Foam beads of 3 mm must roll freely under this part, which closes a toy's swivelling wheel unit from below. Datum: axle centre, axle along y, floor at z −10; mm.

The upper body has a radius of 17 and meets the cover at z 0. It has two dowels, 4.8 across and 1.2 long, at (±10.8, 0), with 2.1 pilot holes in them. The axle is 2 × 22, and the cover forms the lower half of its bearings, beyond the wheel hubs' ends at y ±8.15. The wheels are 20 across and 3 wide, centred at y ±5.95. Beside one of them, on whichever side the assembler happens to put it, runs a gear 10.3 across, from 2.35 to 4.45 off the middle.

A child may pull on one wheel with 67 N, and the axle must stay in. Make it for 100,000 toys a year.

Depth is a squeeze between beads and gear. I end the cover at z = −6.4, which leaves 3.6 mm over the floor. With a 1.4 mm wall its inner floor is at −5.0, but the gear reaches −5.15. Rather than lower the whole cover, I sink a relief 0.4 mm deep under the gear. There is one on each side, so the cover fits either way round.

The wheels come through windows of 18.6 × 4.4 mm, 0.7 mm clear on each side of the tread.

A 67 N pull on one wheel puts 67 × 15.6 / 19.2 = 54 N on the nearer bearing, or 10 MPa on its groove. ABS takes that. The load goes on to two thread-forming screws, whose heads sit in deep wells, clear of the beads.

The joint runs through the axle, so grooves, wells and windows all mould in a straight pull.

The part in build123d (millimetres):

```python
"""Turret cover."""

from math import radians, tan
from build123d import *

THIN = 1.4  # inner housings
DRAFT = 1
RIB_DRAFT = 0.6
PLAY = 0.2  # between mouldings that slip into each other
CLEAR_D = 2.9
WELL_D = 5.6
TOWER_D = 8.4
DOWEL_D = 4.8
DOWEL_H = 1.2
RUN_D = 2.12
WHEEL_D = 20
WHEEL_W = 3
WHEEL_Y = 4.45
HUB_PROUD = 0.7
AXLE_L = 22
TURRET_R = 17
TURRET_DOWN = 6.4
TURRET_SCREW_X = 10.8
RELIEF_L, RELIEF_Y, RELIEF_DEPTH = 4.5, 1.9, 0.4  # room for the axle's gear in the turret's cover, whichever way round that is fitted
TURRET_SCREWS = ((TURRET_SCREW_X, 0), (-TURRET_SCREW_X, 0))
TURRET_SEAT = -DOWEL_H - THIN  # of the screws' heads
CUT = Mode.SUBTRACT


def lean(height, draft=DRAFT):
    return abs(height) * tan(radians(draft))


def drafted(sketch, z0, z1, draft=DRAFT):
    with BuildPart() as feature:
        extrude(sketch, abs(z1 - z0), dir=(0, 0, 1), taper=draft)
        if z1 < z0:
            mirror(about=Plane.XY, mode=Mode.REPLACE)
    return feature.part.moved(Pos(0, 0, z0))


def block(x0, x1, y0, y1, z0, z1, draft=DRAFT, r=0):
    with BuildSketch() as plan:
        with Locations(((x0 + x1) / 2, (y0 + y1) / 2)):
            Rectangle(abs(x1 - x0), abs(y1 - y0))
        if r:
            fillet(plan.vertices(), r)
    return drafted(plan.sketch, z0, z1, draft)


def outline(points):
    """A polygon; a third number rounds that corner."""
    with BuildSketch() as plan:
        Polygon(*[p[:2] for p in points], align=None)
        for x, y, radius in (p for p in points if len(p) == 3):
            fillet(plan.vertices().sort_by_distance((x, y, 0))[0], radius)
    return plan.sketch


def turned(*points, at=(0, 0)):
    """A section (r, z) revolved about an upright axis."""
    with BuildPart() as feature:
        with BuildSketch(Plane.XZ):
            add(outline(points))
        revolve(axis=Axis.Z)
    return feature.part.moved(Pos(*at))


def pillar(at, d, z0, z1, draft=DRAFT):
    return turned((0, z0), (d / 2, z0), (d / 2 - lean(z1 - z0, draft), z1), (0, z1), at=at)


def roller(centre, d, length, axis):
    """A level cylinder along "x" or "y"."""
    with BuildPart() as feature:
        with Locations(centre):
            Cylinder(d / 2, length, rotation=(0, 90, 0) if axis == "x" else (90, 0, 0))
    return feature.part


def screw_well(at, mouth, seat, through):
    """Counterbore from the mouth to the head's seat, and the clearance hole on from there."""
    return turned((0, mouth), (WELL_D / 2 + lean(seat - mouth, RIB_DRAFT), mouth), (WELL_D / 2, seat), (CLEAR_D / 2, seat), (CLEAR_D / 2, through), (0, through), at=at)


def both_sides(*features):
    return [*features, *(f.mirror(Plane.XZ) for f in features)]


def turret_room(way, depth):
    """The inside of one half, less the walls that carry the axle."""
    with BuildPart() as room:
        add(pillar((0, 0), 2 * (TURRET_R - THIN), -way, way * (depth - THIN)))
        wall = WHEEL_Y + WHEEL_W + HUB_PROUD + PLAY
        add([block(-1.9, 1.9, side * (wall - 0.1), side * TURRET_R, way * depth, -way * 1.5, RIB_DRAFT) for side in (1, -1)], mode=CUT)
    return room.part


def axle_seat():
    return roller((0, 0, 0), RUN_D, AXLE_L + 2 * 0.1, "y")


def turret_wells():
    return [screw_well(at, -TURRET_DOWN - 1, TURRET_SEAT, -DOWEL_H) for at in TURRET_SCREWS]


with BuildPart() as cover:
    add(turned((0, 0), (TURRET_R, 0), (TURRET_R - 0.15, -TURRET_DOWN, 2), (0, -TURRET_DOWN)))
    add(turret_room(-1, TURRET_DOWN), mode=CUT)
    add([pillar(at, TOWER_D - 0.2, -TURRET_DOWN + 1, 0) for at in TURRET_SCREWS])
    add([axle_seat(), *turret_wells(), *(pillar(at, DOWEL_D + PLAY, 0.1, -DOWEL_H, 5) for at in TURRET_SCREWS)], mode=CUT)
    with BuildSketch(Plane.XY.offset(-TURRET_DOWN)):  # the wheels' windows
        with GridLocations(0, 2 * WHEEL_Y + WHEEL_W, 1, 2):
            RectangleRounded(WHEEL_D - 1.4, WHEEL_W + 2 * HUB_PROUD, 0.5)
    extrude(amount=THIN + 0.5, mode=CUT)
    floor = THIN - TURRET_DOWN
    add(both_sides(block(-RELIEF_L / 2, RELIEF_L / 2, RELIEF_Y, WHEEL_Y, floor + 0.1, floor - RELIEF_DEPTH)), mode=CUT)

result = cover.part
```
